The slide of our ironworker runs up and down between guides, and this is the lower guide strip, one on each side. We need 400 a year.

Heights are from the floor, x from the slide's middle. The slide's ground steel edge is 50 mm thick and stands at x 180. It reaches down to z 400 at the top of the stroke and to 364 at the bottom, and moves at up to 57 mm/s. Its lowest 62 mm are only 30 mm thick: the front 20 mm are cut away for a shear blade, whose end stands 1 mm back from the edge.

Behind the strip a steel guide block has its face at x 198, from z 223 to 740, between frame plates 52 mm apart. A 0.91 mm shim lies on that face, and a thicker one will take up wear. Leave 0.05 mm of play at the slide.

The block has 9 mm holes at z 410 and 635 for M8 × 65 screws from outside. A grease pipe with an M10 × 1 end comes through at z 570, 15 mm off the middle, to the front on the right side and to the rear on the left.

A full notch tilts the slide and presses on one strip with 257 kN. Scale and grinding dust are about.

The strip must wear before the slide does, and run on grease among dust, so it is tin bronze CuSn12, milled and ground. Shim and play leave 17.04 mm of the 18 mm gap for its thickness.

It is 50 mm wide like the slide's edge and runs from z 355 to 735. The slide's lower end thus never leaves it. At the top of the stroke they overlap by 335 mm. Less groove, holes and the blade's recess of 62 × 20 mm, 257,000 / 13,700 gives 19 N/mm², which this bronze bears.

The screws pull from behind into M8 threads, so no head lies in the sliding face. They reach 8 mm in and end 9 mm below that face.

Grease enters through the back and spreads along a zigzag groove, 6 wide and 1 deep, which swings 15 mm to each side. It stops 30 mm or more from the strip's ends and 7 mm from its sides, which keeps the grease in. Its lowest leg is only half as long as the others. At full length its lower end, z 435 to 462, would lie open to the blade's recess on the right side at the top of the stroke, and grease would run out past the blade. Ending half way, at z 471 in the middle of the width, it leaves 7 mm of closed face beside the recess. From there the slide's stroke carries grease down to z 432 in the middle of the width. On the grease pipe's side of the width the next leg is the lowest, and the stroke carries grease only to between z 500 and 530. Further down it only creeps. The sliding face has 2 mm bevels at both ends.

The model, in build123d:

```python
"""Lower gib, drawn lying: x = 0 is its sliding face, y runs up from its lower end at height 355,
and z = 0 is the middle of its width, with +z to the front on the right side and to the rear on the left."""

import math
from functools import cache
from build123d import *

def polar(radius, angle, about=(0, 0)):
    return about[0] + radius * math.cos(math.radians(angle)), about[1] + radius * math.sin(math.radians(angle))


SHIM = 0.91
NIPPLE_D, NIPPLE_PITCH, NIPPLE_DEPTH = 10, 1, 8  # M10 x 1 for the grease pipe's end
GREASE_WAY_D = NIPPLE_D - NIPPLE_PITCH
TIE_X = 226
SLIDE_T = 50
SLIDE_HALF = 180
YOKE_HALF = 194
SLIDE_FACE = SLIDE_T / 2
GIB_PLAY = 0.05
GIB_EDGE, GUIDE_W, LOWER_GUIDE_X, UPPER_GUIDE_X = 2, 56, TIE_X, 235
LOWER_GIB_X, UPPER_GIB_X = ((edge + GIB_PLAY, x - GUIDE_W / 2 - SHIM) for edge, x in ((SLIDE_HALF, LOWER_GUIDE_X), (YOKE_HALF, UPPER_GUIDE_X)))
LOWER_GIB_Z = (355, 735)
LOWER_PULLS_Z = (410, 635)
LOWER_GREASE_Z = 570
ZIGZAG_STEP, ZIGZAG_SWING, ZIGZAG_W, ZIGZAG_DEPTH = 66, 15, 6, 1  # the gibs' grease grooves
LOWER_ZIGZAG = (-1.5, -1, 0, 1, 2)  # its corners, counted from the inlet; the lowest leg ends half way, clear of the blade's recess in the slide


def tangent_angle(a, b):
    """Outward direction of the straight that runs anticlockwise from circle a to circle b."""
    return math.degrees(math.atan2(b[1] - a[1], b[0] - a[0]) - math.acos((a[2] - b[2]) / math.dist(a[:2], b[:2])))


LEFT = (-1, 0, 0)
RIGHT = (1, 0, 0)
ON_FLOOR = (Align.CENTER, Align.CENTER, Align.MIN)
CUT = Mode.SUBTRACT


def outline(points):
    """A face through corners (x, y) or (x, y, radius)."""
    corners = [p[:2] for p in points]
    if sum(a[0] * b[1] - a[1] * b[0] for a, b in zip(corners, corners[1:] + corners[:1])) < 0:
        corners.reverse()
    with BuildSketch() as sketch:
        Polygon(*corners, align=None)
        for x, y, radius in (p for p in points if len(p) == 3):
            fillet(sketch.vertices().sort_by_distance((x, y, 0))[0], radius)
    return sketch.sketch


def wrap(circles, grow=0):
    """The face inside a band laid round circles (x, y, radius), which are listed anticlockwise."""
    leaves = [tangent_angle(a, b) for a, b in zip(circles, circles[1:] + circles[:1])]
    with BuildSketch() as sketch:
        with BuildLine():
            for k, (circle, following) in enumerate(zip(circles, circles[1:] + circles[:1])):
                arc = (leaves[k] - leaves[k - 1]) % 360
                ThreePointArc(*[polar(circle[2] + grow, leaves[k - 1] + arc * share, circle) for share in (0, 0.5, 1)])
                Line(polar(circle[2] + grow, leaves[k], circle), polar(following[2] + grow, leaves[k], following))
        make_face()
    return sketch.sketch


def slot(a, b, width):
    return wrap([(*a, width / 2), (*b, width / 2)])


def layer(face, z0, z1, mode=Mode.ADD, plane=Plane.XY):
    """Extrudes a face from z0 to z1 above a plane."""
    extrude(face.moved(plane.offset(z0).location), amount=z1 - z0, dir=plane.z_dir, mode=mode)


def drill(mouths, way, diameter, depth):
    with Locations(*[Plane(mouth, z_dir=way) for mouth in mouths]):
        Cylinder(diameter / 2, depth, align=ON_FLOOR, mode=CUT)


def grease_way(mouths, way, depth):
    drill(mouths, way, NIPPLE_D, NIPPLE_DEPTH)
    drill(mouths, way, GREASE_WAY_D, depth)


def gib_zigzag(inlet, turns):
    """Corners of the groove that spreads the grease from its inlet."""
    return [(inlet + k * ZIGZAG_STEP, ZIGZAG_SWING * (2 * abs(k % 2 - 1) - 1)) for k in turns]  # a half turn lies in the middle


def gib(faces, span, pulls, grease, turns):
    """A bronze strip whose face x = 0 guides the slide's ground edge."""
    back, length, inlet = faces[1] - faces[0], span[1] - span[0], grease - span[0]
    zigzag = gib_zigzag(inlet, turns)
    with BuildPart() as strip:
        layer(outline([(0, GIB_EDGE), (GIB_EDGE, 0), (back, 0), (back, length), (GIB_EDGE, length), (0, length - GIB_EDGE)]), -SLIDE_FACE, SLIDE_FACE)
        drill([(0, z - span[0], 0) for z in pulls], RIGHT, 8, back)
        for start, end in zip(zigzag, zigzag[1:]):
            layer(slot(start, end, ZIGZAG_W), 0, ZIGZAG_DEPTH, CUT, Plane.YZ)
        grease_way([(back, inlet, ZIGZAG_SWING)], LEFT, back)
    return strip.part


@cache
def make_lower_gib():
    return gib(LOWER_GIB_X, LOWER_GIB_Z, LOWER_PULLS_Z, LOWER_GREASE_Z, LOWER_ZIGZAG)


result = make_lower_gib()
```
